Background: a robot arm's weight is partly carried by springs in a steel cylinder. This part closes the cylinder's rear end for good.

Requirements:
- Tube: 216 mm outside, 200 mm bore, mild steel, cut square.
- Inside, the piston's back comes to within 5 mm of the tube's end.
- The cylinder breathes through a bought filter with an M12 thread, on the axis.
- When the cylinder is fitted to the arm, its rod has to be pushed out by up to 3 mm from this end, against about 11 kN of spring force.
- In use the springs don't press on this end.
- Splashes and dust outside. 300 a year.

Closed for good, on a mild steel tube, means welded. I turn the cap from S235, which welds without preheating, and powder coat it with the finished tube.

The outer disc is 10 mm thick and as wide as the tube, 216 mm, so the seam runs round a flush joint. A spigot of 198.8 mm centres it in the bore while it is tacked. The spigot is 4 mm deep, because the piston comes to within 5 mm. The outer rear edge is rounded 6 mm.

One M12 hole on the axis serves twice. In use it holds the breather. During fitting a jack screw takes its place and pushes the rod out: 11 kN / 84 mm² = 130 MPa in the screw. The hole runs through disc and spigot, so the thread has 14 mm.

The part in build123d (millimetres):

```python
"""Balancer cap."""

from build123d import *

def outline(points, plane=Plane.XY):
    """A sketch through (u, v) or (u, v, corner radius)."""
    with BuildSketch(plane) as sketch:
        Polygon(*[p[:2] for p in points], align=None)
        for u, v, *r in points:
            if r and r[0]:
                fillet(sketch.vertices().sort_by_distance((u, v, 0))[0], r[0])
    return sketch.sketch


def turned(profile, plane=Plane.XY, mode=Mode.ADD):
    """Revolves (radius, height[, corner radius]) about the plane's z."""
    return revolve(outline(profile, Plane(plane.origin, plane.x_dir, -plane.y_dir)), Axis(plane.origin, plane.z_dir), mode=mode)


SHELL_D = 216
SHELL_BORE = 200
REAR_CAP = [(SHELL_D / 2, 10, 6), (SHELL_D / 2, 0), (SHELL_BORE / 2 - 0.6, 0), (SHELL_BORE / 2 - 0.6, -3), (SHELL_BORE / 2 - 1.6, -4)]
VENT_D = 12  # tapped for the breather; a jack screw in its place pushes the rod out against the springs until its pin goes in

with BuildPart() as cap:
    turned([(VENT_D / 2, REAR_CAP[0][1]), *REAR_CAP, (VENT_D / 2, REAR_CAP[-1][1])])

result = cap.part
```
